In an electric hoist for 100 kg, this shaft carries the chain wheel between two bearings, with the driving gear overhung on the left. Positions are in mm along the axis from the load chain's plane, left negative.

- Chain wheel: bore 16, hub −15 to 15, 5 mm keyway.
- Spacer: bore 16.1, 15 to 19.
- Ball bearings: 6203 from −33 to −21, 6202 from 19 to 30.
- Radial seal for a 25 mm shaft: −20.8 to −15.8.
- Gear: bore 17, −56 to −33, 5 mm keyway. It must slide on by hand.
- The wheel already sits in the housing when the shaft is pushed in from the left, with the 6203 and the wheel's key on it.
- A cap closes the right end at 36.7.
- Chain pull: 981 N at 150 rpm, and 4 kN without yielding, at 19.1 mm radius.
- 4,000 a year, one per hoist.

A 25 mm collar, 6 mm wide, is the fixed point of this shaft. The seal runs on it, the 6203 stands against its left face and the chain wheel against its right. From there the diameters fall to 16 and 15 mm, so the shaft passes through the waiting wheel. Circlip grooves at −56 and 30 hold both stacks to the collar.

Wheel and gear seats are 0.02 mm under their bores and slide; only the bearing seats are pressed.

At 4 kN the chain bends the shaft with 4,000 × 27 × 24.5 / 51.5 = 51 N m and twists it with 4,000 × 0.0191 = 76 N m. At the wheel's keyway that is 51,400 / 323 = 159 N/mm² in bending and 76,400 / 725 = 105 in shear, about 240 combined. 42CrMo4 bar that is bought tempered bears this, and the shaft as a whole needs no hardening that could warp it. Only the collar does: the seal's lip wants at least 45 HRC under it, and tempered bar has about 30. So the collar is induction-hardened to 50 to 55 HRC after turning, before it is ground. The seats are ground between centres, so that they run true to each other.

The part in OpenSCAD (millimetres):

```openscad
// Wheel shaft. The third gear and the chain wheel slide onto their seats; only the bearings are pressed.
// The shaft lies along z, with z = 0 in the load chain's plane and its left end at negative z.

$fn = 96;

BEARING_K5 = 0.008;
SLIP = 0.02;
LEAD_IN = 0.5;
CENTRE_D = 3.35;
HUB_HALF = 15;
THIRD_GEAR_X = -56;
// ISO 15: bore, width
BEARING_6203 = [17, 12];
BEARING_6202 = [15, 11];
WHEEL_BEARING_X = [-33, 19];
WHEEL_SEAL_D = 25;
// DIN 6885: width, length, shaft, middle along the shaft's axis
THIRD_KEY = [5, 16, 17, -45];
WHEEL_KEY = [5, 22, 16, 0];
KEYWAY_R = 0.5;
// DIN 471: inside, outside, thickness
RING_17 = [16.2, 21, 1];
RING_15 = [14.3, 19, 1];
// DIN 509 E 0.6 x 0.3: radius, depth
UNDERCUT_R = 0.6;
UNDERCUT = 0.3;

gear = THIRD_KEY[2] - SLIP;
front = BEARING_6203[0] + BEARING_K5;
seal = WHEEL_SEAL_D;
wheel = WHEEL_KEY[2] - SLIP;
back = BEARING_6202[0] + BEARING_K5;
WHEEL_CLIP_X = WHEEL_BEARING_X[1] + BEARING_6202[1];

function reversed(points) = [for (i = [len(points) - 1 : -1 : 0]) points[i]];

// The step from diameter a to diameter b at height z, with an undercut in the smaller one.
// A high shoulder is chamfered and filleted, a low one is a slope.
function shoulder(a, b, z) =
    let (
        low = min(a, b) / 2,
        high = max(a, b) / 2,
        s = b > a ? 1 : -1,
        root = low - UNDERCUT,
        run_out = [[low, z - 2.5 * s], [root, z - 1.4 * s]],
        face = high - low > 0.95
            ? [
                for (t = [180 : -7.5 : 90])
                    [root + UNDERCUT_R * (1 + cos(t)), z - s * UNDERCUT_R * (1 - sin(t))],
                [high - LEAD_IN, z],
                [high, z + s * LEAD_IN]
              ]
            : [[root, z - 0.5 * s], [high, z + s]],
        corners = concat(run_out, face)
    )
    s > 0 ? corners : reversed(corners);

// A shaft between DIN 332 centres; each step is a diameter and the height where it ends.
module centred(start, steps) {
    first = steps[0][0];
    last = steps[len(steps) - 1][0];
    end = steps[len(steps) - 1][1];
    depth = CENTRE_D / 2 / tan(30);

    rotate_extrude()
        polygon([
            [0, start + depth],
            [CENTRE_D / 2, start],
            [first / 2 - LEAD_IN, start],
            [first / 2, start + LEAD_IN],
            for (i = [0 : len(steps) - 2])
                each shoulder(steps[i][0], steps[i + 1][0], steps[i][1]),
            [last / 2, end - LEAD_IN],
            [last / 2 - LEAD_IN, end],
            [CENTRE_D / 2, end],
            [0, end - depth]
        ]);
}

// The groove of a circlip that bears on a face from that side.
module ring_groove(ring, face, side) {
    width = ring[2] + 0.1;
    rotate_extrude()
        translate([ring[0] / 2, side > 0 ? face : face - width])
            square([(ring[1] - ring[0]) / 2, width]);
}

// A bull-nosed cutter that stands on its tip.
module cutter(d, height, corner) {
    rotate_extrude()
        hull() {
            square([d / 2 - corner, height]);
            translate([d / 2 - corner, corner])
                circle(corner);
            translate([0, corner])
                square([d / 2, height - corner]);
        }
}

// The room that the cutter leaves, from the keyway's floor along +x.
module key_seat(key) {
    width = key[0];
    travel = key[1] - width;
    key_floor = key[2] / 2 - (width + 1) / 2;
    hull()
        for (end = [-1, 1])
            translate([key_floor, 0, key[3] + end * travel / 2])
                rotate([0, 90, 0])
                    cutter(width, width, KEYWAY_R);
}

difference() {
    centred(THIRD_GEAR_X - 3.5, [
        [gear, WHEEL_BEARING_X[0] - 1],
        [front, WHEEL_BEARING_X[0] + BEARING_6203[1]],
        [seal, -HUB_HALF],
        [wheel, WHEEL_BEARING_X[1] - 2],
        [back, WHEEL_CLIP_X + 3]
    ]);
    ring_groove(RING_17, THIRD_GEAR_X, -1);
    ring_groove(RING_15, WHEEL_CLIP_X, 1);
    key_seat(THIRD_KEY);
    key_seat(WHEEL_KEY);
}
```
